The left front arm of a folding drone is a channel, open below, with motor, lamp and antenna leads inside. We need the piece that closes it. Distances run outward from the hinge axis.

- The channel's rim is a straight seam from 8 to 101 mm that falls 4.2 mm toward the tip. It is 13.1 mm wide outside at its tip end. Its walls are 1.3 mm thick from 32 mm outward and up to 3 mm nearer the hinge, and they lean in by 1° as they rise.
- At both ends the neighbouring surfaces, the hinge barrel and the leg's cap, lie 1.4 mm below the seam. The underside should run flush with them. The cap begins at 101.2 mm.
- Three bosses end at the seam, with 1.35 mm pilot holes parallel to the hinge axis: one at 33 mm, 3.3 mm off the middle on the side that faces aft when the arm is open, and two at 87 mm, 3.3 mm to each side.
- It must come off for repair of the leads.
- Outdoors, 0 to 40 °C, with vibration from the rotor. 6,000 a year.

The neighbours leave 1.4 mm under the seam, so the cover is a flat strip of that thickness, 13 mm wide and 93 mm long. It is injection moulded in PA6-GF30, which stays stiff at that thickness and resists the rotor's vibration.

Three countersunk holes match the bosses, and the screw heads end level with the underside. Three screws are enough to hold a flat strip down, and their conical heads keep its long edges in line with the arm. Two rails guide the strip into the channel before the screws go in: they run from 38 to 82 mm, stand 1.2 mm up into the channel and leave 0.13 to 0.19 mm to its walls. That is more than the 0.1 mm around the screws' shanks, so the rails don't locate the strip. They more than double its bending stiffness between the screws.

The strip starts 0.15 mm clear of the barrel's step and stops 0.2 mm short of the leg's cap, so neither end binds. Its two long lower edges are rounded to 0.8 mm.

The model, in CadQuery:

```python
"""Front arm cover left."""

import cadquery as cq

GAP = 0.15  # between the strip and the barrel's step
SMALL_CLEAR = 1.9
SUNK_HEAD = 3.1
SUNK_GRIP = 1.4
FRONT_ROOT = 77.2
ARM_WALL = 1.3
ROOT_R = 6.55
FRONT_SEAM = [(-12, FRONT_ROOT), (8, FRONT_ROOT), (8, 78.6), (101, 74.4), (138.5, 74.4), (140.5, 77), (150, 77)]
COVER_U, COVER_V = (33, 87), 3.3


def countersunk(at, head):
    """The seat of a 1.7 mm countersunk screw that goes up, its head's face at that height."""
    profile = [(0, -9), (SUNK_HEAD / 2 + 0.2, -9), (SUNK_HEAD / 2 + 0.05, 0.15), (SMALL_CLEAR / 2, 0.8), (SMALL_CLEAR / 2, SUNK_GRIP + 0.5), (0, SUNK_GRIP + 0.5)]
    return cq.Workplane("XZ").polyline(profile).close().revolve(360, (0, 0), (0, 1)).translate((*at, head))


def height_on(line, u):
    a, b = next((a, b) for a, b in zip(line, line[1:]) if min(a[0], b[0]) <= u <= max(a[0], b[0]) and a[0] != b[0])
    return a[1] + (b[1] - a[1]) * (u - a[0]) / (b[0] - a[0])


def cover_screws():
    return [(COVER_U[0], COVER_V), (COVER_U[1], COVER_V), (COVER_U[1], -COVER_V)]


def make_front_arm_cover_left():
    (u0, z0), (u1, z1) = FRONT_SEAM[2:4]
    half = ROOT_R - 0.05
    cover = (
        cq.Workplane("XZ")
        .polyline([(u0 + GAP, z0), (u1, z1), (u1, z1 - SUNK_GRIP), (u0 + GAP, z0 - SUNK_GRIP)])
        .close()
        .extrude(half, both=True)
    )
    cover = cover.edges().filter(lambda e: e.Length() > 50).sort(lambda e: e.Center().z)[:2].fillet(0.8)

    # rails that guide it into the channel and stiffen it
    rail = (
        cq.Workplane("XZ", origin=(0, -(half - ARM_WALL - 1.1), 0))
        .polyline([(u, height_on(FRONT_SEAM, u) + rise) for u, rise in ((38, -0.5), (82, -0.5), (82, 1.2), (38, 1.2))])
        .close()
        .extrude(1.1 - 0.15)
    )
    cover = cover.union(rail).union(rail.mirror("XZ"))

    for p in cover_screws():
        cover = cover.cut(countersunk(p, height_on(FRONT_SEAM, p[0]) - SUNK_GRIP + 0.05))
    return cover


result = make_front_arm_cover_left()
```
